- Carries a gantry's cross arm along a belt-driven beam; 100 a year.
- Datum: the carriage's middle; heights from the beam's underside.
- Beam: top face at 80 mm, with a lengthwise opening 38 mm wide.
- Below, inside the beam: a riser with its top at 68 mm. M5 screws come up at x = ±10, y = −11, 0 and 11; 6 mm dowels at (8, −70) and (−8, 70). It takes grease at (16.9, −5.5).
- Above: a saddle with its underside at 102.3 mm. M6 screws at (±12.5, ±72) and (±37, ±120); 8 mm dowels at (−21, ±110), standing 8 mm out of it.
- At each end: a belt tensioner 30 mm long, 43 mm wide up to 84.8 mm and 22 mm wide up to 95 mm, drawn in by an M6 screw at 88 mm. The belt's spare end, 30 mm wide, must be stowed.
- Loads: 125 N m of roll; 1.9 kN of belt pull.
- Grease is applied from the +x side.

Plate and keel are one 6063 extrusion, so no joint lies in the slot where the roll passes. The keel is 36.8 mm wide, 0.6 mm clear of the beam on each side. Rolling about its edge, the far row of M5 screws sees 1.35 kN each. A tunnel through the keel stows the belt's spare ends.

The plate is 102 × 270 mm and clears the beam by 0.8 mm. T-slots at x = ±37 take nuts for the saddle's corner screws. The inner screws and the tension screws get steel inserts, since bare 6063 threads wear.

Each end is milled into a stepped nest, 41 mm deep, for the tensioner. The saddle's dowel holes at x = −21 fall between its narrow upper step and the T-slot. One is round and one a slot along y.

A cross drilling at 90.5 mm takes grease from the side to a 2.1 mm hole down the keel's cheek. The cheek is 3 mm thick beside the tunnel, which leaves 0.45 mm of wall on each side of the hole, so a brass tube, 2 mm outside and 20 mm long, is glued in to line it. The part is anodised black before the tube goes in, since the bath would attack the brass.

The part in build123d (millimetres):

```python
"""Long carriage."""

import math
from build123d import *

DIE_R = 0.5
OPENING = 38  # the belt, and the cheeks of the carriage keel beside it
RAIL_SEAT = 30
DOWEL_D = 6
DOWEL_HOLE = 9
DOWEL_PLAY = 0.02
HOLE_LEAD_IN = 0.3
SLOT_PLAY, SLOT_RUN = 0.04, 1  # of each pair of dowels, one meets a reamed hole and the other a slot that points at it
GUIDE_H = 30
BELT_PITCH = 5
BELT_BACK = 1.5
CORD_DEPTH = 0.57
TEETH = 40
PITCH_R = TEETH * BELT_PITCH / (2 * math.pi)
PULLEY_R = PITCH_R - CORD_DEPTH
AXIS_Z = 47.5
LONG_L = 270
PLATE_W = 102
PLATE_TOP = 102.3
PLATE_UNDER = 80.8
PLATE_SIDE, PLATE_SOLE_W, PLATE_R = 15.5, 72, 1
PLATE_SLOT_X, PLATE_SLOT = 37, (8.2, 2.5, 13, 5)
ROWS = 25
LONG_HOLES = (48, 4)
INSERT_D = 8
INSERT_PITCH = 1
INSERT_THREAD = 13.5
INSERT_HOLE = 15.5
NIPPLE_Z, NIPPLE_THREAD = 90.5, 7
LONG_NIPPLE_Y = -5.5
GALLERY_L = 38
DOWNWAY_D = 2.1
KEEL_W, TUNNEL_W, TUNNEL_Z = 36.8, 30.8, (76, 81)  # the belt's spare ends lie in the keel's tunnel
RISER_T = 8
RISER_SCREW_X = 10
RISER_PIN_X = 8
LONG_SCREWS = (-11, 0, 11)
LONG_PIN_Y = 70
RISER_Z = RAIL_SEAT + GUIDE_H
KEEL_Z = RISER_Z + RISER_T
DOWNWAY_X = (KEEL_W + TUNNEL_W) / 4
LUG_W = 22
TENSION_Z = 88
SOLE_W = 43
SOLE_T = 4.5
NEST_L, NEST_PLAY, NEST_TOP, NEST_R, TENSION_HOLE = 41, 0.2, 95, 4.2, 21
BELT_LAND = AXIS_Z + PULLEY_R
BELT_TOP = BELT_LAND + BELT_BACK
NESTS = ((SOLE_W + 2 * NEST_PLAY, BELT_TOP + SOLE_T + NEST_PLAY), (LUG_W + 2 * NEST_PLAY, NEST_TOP))  # width and roof, for the sole and the lug
SADDLE_PIN_X = -21
SADDLE_PIN_Y = 110
SADDLE_PIN_D = 8
TAP_DRILL = {3: 2.5, 4: 3.3, 5: 4.2, 6: 5, 8: 6.8}
RUN_OUT = 3
UP = (Align.CENTER, Align.CENTER, Align.MIN)
DOWN = (Align.CENTER, Align.CENTER, Align.MAX)
SIDES = (1, -1)


def tool_holes(pitch, count):
    return [(s * ROWS / 2, (k - (count - 1) / 2) * pitch) for k in range(count) for s in SIDES]


def riser_screws(rows):
    return [(s * RISER_SCREW_X, y) for y in rows for s in SIDES]


def riser_pins(y):
    return [(s * RISER_PIN_X, -s * y) for s in SIDES]


SADDLE_PINS = [(SADDLE_PIN_X, s * SADDLE_PIN_Y) for s in SIDES]


def face_at(origin, normal):
    """A place on a face: z is the outward normal."""
    return Location(Plane(origin, z_dir=normal))


def drilled(d, depth):
    """A blind hole from z = 0 down, with the 118 degree drill point."""
    with BuildPart() as hole:
        with BuildSketch(Plane.XZ):
            Polygon((0, 0), (0, -depth - d / 2 / math.tan(math.radians(59))), (d / 2, -depth), (d / 2, 0), align=None)
        revolve(axis=Axis.Z)
    return hole.part


def tapped(d, thread, depth=None, fine=None):
    """A blind tapped hole from z = 0 down; fine: the pitch, if it is not the coarse one."""
    with BuildPart() as hole:
        add(drilled(d - fine if fine else TAP_DRILL[d], depth or thread + RUN_OUT))
        Cylinder(d / 2, thread, align=DOWN)
    return hole.part


def reamed(d, depth, beyond=1):
    """A blind dowel hole from z = 0 down, with its lead-in; the drill goes beyond the reamer."""
    with BuildPart() as hole:
        add(drilled(round(d - 0.2, 1), depth + beyond))
        Cylinder(d / 2, depth, align=DOWN)
        Cone(d / 2, d / 2 + HOLE_LEAD_IN, HOLE_LEAD_IN, align=DOWN)
    return hole.part


def dowel_slot(d, depth=DOWEL_HOLE):
    """A slot along x from z = 0 down, with its lead-in, for a dowel of diameter d."""
    with BuildPart() as slot:
        with BuildSketch():
            SlotCenterToCenter(SLOT_RUN, d + SLOT_PLAY)
        extrude(amount=-depth)
        with BuildSketch():
            SlotCenterToCenter(SLOT_RUN, d + SLOT_PLAY + 2 * HOLE_LEAD_IN)
        with BuildSketch(Plane.XY.offset(-HOLE_LEAD_IN)):
            SlotCenterToCenter(SLOT_RUN, d + SLOT_PLAY)
        loft()
    return slot.part


def t_slot(mouth, lip, width, depth):
    """A T-slot that opens toward +y at y = 0."""
    with BuildSketch() as slot:
        Rectangle(mouth, lip, align=(Align.CENTER, Align.MAX))
        with Locations((0, -lip)):
            Rectangle(width, depth, align=(Align.CENTER, Align.MAX))
    return slot.sketch


def corners(sketch):
    """The vertices at which two straight edges meet."""
    lines = sketch.edges().filter_by(GeomType.LINE)
    return [v for v in sketch.vertices() if sum(v.is_same(w) for e in lines for w in e.vertices()) == 2]


def plate_section():
    """The plate with its two T-slots, and under it the keel that reaches down through the profile's opening."""
    side, sole, low = PLATE_W / 2, PLATE_SOLE_W / 2, PLATE_TOP - PLATE_SIDE
    with BuildSketch() as section:
        Polygon((-sole, PLATE_UNDER), (sole, PLATE_UNDER), (side, low), (side, PLATE_TOP), (-side, PLATE_TOP), (-side, low), align=None)
        fillet(section.vertices().filter_by_position(Axis.Y, PLATE_UNDER, low), PLATE_R)
        with Locations((0, KEEL_Z)):
            Rectangle(KEEL_W, PLATE_UNDER - KEEL_Z, align=(Align.CENTER, Align.MIN))
        with Locations((0, sum(TUNNEL_Z) / 2)):
            Rectangle(TUNNEL_W, TUNNEL_Z[1] - TUNNEL_Z[0], mode=Mode.SUBTRACT)
        with Locations(*[(s * PLATE_SLOT_X, PLATE_TOP) for s in SIDES]):
            add(t_slot(*PLATE_SLOT), mode=Mode.SUBTRACT)
        fillet([v for v in corners(section) if KEEL_Z + 0.1 < v.Y < PLATE_TOP - 0.1], DIE_R)
    return section.sketch


length = LONG_L
holes = LONG_HOLES
screws = LONG_SCREWS
pin_y = LONG_PIN_Y
nipple_y = LONG_NIPPLE_Y
saddle_pins = SADDLE_PINS

with BuildPart() as plate:
    extrude(Plane.XZ * plate_section(), length / 2, both=True)
    with Locations(*[(x, y, PLATE_TOP) for x, y in tool_holes(*holes)]):
        add(tapped(INSERT_D, INSERT_THREAD, INSERT_HOLE, INSERT_PITCH), mode=Mode.SUBTRACT)
    if saddle_pins:
        with Locations((*saddle_pins[0], PLATE_TOP)):
            add(reamed(SADDLE_PIN_D + DOWEL_PLAY, DOWEL_HOLE), mode=Mode.SUBTRACT)
        with Locations(Plane((*saddle_pins[1], PLATE_TOP), x_dir=(0, 1, 0), z_dir=(0, 0, 1))):
            add(dowel_slot(SADDLE_PIN_D), mode=Mode.SUBTRACT)
    with Locations(*[(0, s * length / 2, PLATE_UNDER) for s in SIDES]):
        Box(OPENING, 2 * NEST_L, PLATE_UNDER - KEEL_Z, align=DOWN, mode=Mode.SUBTRACT)
    for width, roof in NESTS:
        with BuildSketch(Plane.XY.offset(PLATE_UNDER)):
            with Locations(*[(0, s * length / 2) for s in SIDES]):
                RectangleRounded(width, 2 * NEST_L, NEST_R)
        extrude(amount=roof - PLATE_UNDER, mode=Mode.SUBTRACT)
    with Locations(*[face_at((0, s * (length / 2 - NEST_L), TENSION_Z), (0, s, 0)) for s in SIDES]):
        add(tapped(INSERT_D, INSERT_THREAD, TENSION_HOLE, INSERT_PITCH), mode=Mode.SUBTRACT)
    with Locations(*[(x, y, KEEL_Z) for x, y in riser_screws(screws)]):
        Cylinder(5 / 2, TUNNEL_Z[0] - KEEL_Z, align=UP, mode=Mode.SUBTRACT)
    hole_at, slot_at = (Vector(x, y, KEEL_Z) for x, y in riser_pins(pin_y))
    with Locations(hole_at):
        Cylinder((DOWEL_D + DOWEL_PLAY) / 2, TUNNEL_Z[0] - KEEL_Z, align=UP, mode=Mode.SUBTRACT)
        Cone(DOWEL_D / 2 + HOLE_LEAD_IN, DOWEL_D / 2, HOLE_LEAD_IN, align=UP, mode=Mode.SUBTRACT)
    with Locations(Plane(slot_at, x_dir=hole_at - slot_at, z_dir=(0, 0, -1))):
        add(dowel_slot(DOWEL_D, TUNNEL_Z[0] - KEEL_Z), mode=Mode.SUBTRACT)
    with Locations(face_at((PLATE_W / 2, nipple_y, NIPPLE_Z), (1, 0, 0))):
        add(tapped(6, NIPPLE_THREAD, GALLERY_L), mode=Mode.SUBTRACT)
    with Locations((DOWNWAY_X, nipple_y, KEEL_Z)):
        Cylinder(DOWNWAY_D / 2, NIPPLE_Z - KEEL_Z, align=UP, mode=Mode.SUBTRACT)

result = plate.part
```
